Inside the intake valve of a hand pump, a 6 mm ceramic ball must lift 2 to 3 mm off its seat as 33 cm³/s of liquid flows up, but must not follow the liquid into the 7.6 mm passage above; this part guides and stops it. With heights taken from the seat's flat top face, the closed ball's centre lies at 0.11 mm, and the part stands on that face round the seat's 6.8 mm mouth, held without screws in a PFA socket that is 8.60 mm wide at the face and 8.74 mm at its rim, 7.5 mm up. The ball pushes with about 0.1 N and must find its seat freely, the flow area must stay above the seat bore's 16 mm², and the 8,000 pieces needed a year meet acids, solvents and 121 °C.

The part lies in the liquid, so it is PFA, like its socket. At this size it is moulded, from a sprue in the middle of its top so that all legs fill alike.

Four legs, each 1.3 mm wide, stand on the seat and carry a cross 1.7 mm thick. The cross begins 5.61 mm above the seat; the closed ball's top is at 3.11 mm, so the lift is 2.5 mm. Inside, the legs as moulded leave the ball 0.25 to 0.35 mm a side. Pressed into the socket they move in by up to 0.1 mm, which leaves 0.15 to 0.25 mm, still enough for the ball to centre itself on the cone.

Round the ball the socket offers π/4 × (8.6² - 6²) = 30 mm². The legs take about 5 mm² of that, so the seat bore remains the narrowest place.

The feet are 8.4 mm across and enter easily. Above them the legs grow from 8.8 to 8.94 mm, about 0.2 mm over the socket, and that press fit holds the cage. Its top stays 0.2 mm below the rim.

The model, in build123d:

```python
"""Ball cage. Four legs stand on the seat and guide the intake ball; their cross stops it."""

import math
from build123d import *

BALL_D = 6
BALL_LIFT = 2.5
SEAT_D = 8.8
SEAT_T = 3
SEAT_MOUTH = 6.8
SEAT_ANGLE = 30
SEAT_SOCKET = SEAT_D - 0.2
SEAT_SLOPE = math.tan(math.radians(SEAT_ANGLE))
BALL_TO_APEX = BALL_D / 2 / math.sin(math.radians(SEAT_ANGLE))
BALL_PROUD = BALL_TO_APEX - SEAT_MOUTH / 2 / SEAT_SLOPE
SEAT_Z = 2.5
INTAKE_BALL_Z = SEAT_Z + SEAT_T + BALL_PROUD
BAR_Z = INTAKE_BALL_Z + BALL_D / 2 + BALL_LIFT
INTERSECT = Mode.INTERSECT
UP = (Align.CENTER, Align.CENTER, Align.MIN)


def outline(plane, *points):
    """A closed outline on a plane; a third number rounds that corner."""
    with BuildSketch(plane) as sketch:
        Polygon(*[p[:2] for p in points], align=None)
        for p in points:
            if len(p) == 3:
                fillet(sketch.vertices().sort_by_distance((*p[:2], 0))[0], p[2])
    return sketch.sketch


def turned(*points, mode=Mode.ADD):
    return revolve(outline(Plane.XZ, *points), Axis.Z, mode=mode)


bar = BAR_Z - SEAT_Z - SEAT_T
with BuildPart() as cage:
    with PolarLocations(0, 2, angular_range=180):
        Box(SEAT_D + 1, 1.3, bar + 1.7, align=UP)
    turned((BALL_D / 2 + 0.35, 0), (SEAT_SOCKET / 2 - 0.1, 0), (SEAT_D / 2, 1), (SEAT_D / 2 + 0.07, bar + 1.7), (0, bar + 1.7), (0, bar),
           (BALL_D / 2 + 0.25, bar, 1), mode=INTERSECT)

result = cage.part
```
